A servo's control board lies 1.8 mm above the metal floor of its case, with soldered motor terminals reaching down to 1.4 mm, and something must keep the two from touching when the servo is knocked. The floor is a round-ended room 8.6 mm wide, its motor end centred at x = −8.3, with 0.1 mm film on the walls from x = −2.5 onward; beyond x = 9 the floor must stay bare, as silicone bonds to it there. Each of 3,000 servos a year takes one, laid in by hand before the board.

It has to insulate and cushion without pushing on the board. EPDM sheet 0.5 mm thick does both and still leaves 0.9 mm under the terminal tips.

The film narrows the room to 8.4 mm, so the pad is 8.2 mm wide and drops in with 0.1 mm a side. It runs from x = −12.4 to x = 9, 21.4 mm in all, which covers the floor under the terminals and stops where the silicone begins. Both ends are full rounds: one follows the end of the room, and with the other alike the pad can't be laid in the wrong way round.

The sheet is self-adhesive and cut on a steel-rule die, so the part needs no mould and no fastener.

The model, in build123d:

```python
"""Board pad."""

from build123d import *

OUTPUT_X = 8.5
PIN_B_X = OUTPUT_X - 6
PIN_A_X = PIN_B_X - 5.4
MOTOR_X = PIN_A_X - 5.4
PAD_T = 0.5
PAD_W = 8.2
BED_X = 9


def slot_sketch(from_x, to_x, radius, z):
    """A round-ended outline at height z, its ends centred on y = 0 at from_x and to_x."""
    with BuildSketch(Plane.XY.offset(z)) as room:
        with Locations(((from_x + to_x) / 2, 0)):
            SlotCenterToCenter(to_x - from_x, 2 * radius)
    return room.sketch


with BuildPart() as pad:
    extrude(slot_sketch(MOTOR_X, BED_X - PAD_W / 2, PAD_W / 2, 0), amount=PAD_T)

result = pad.part
```
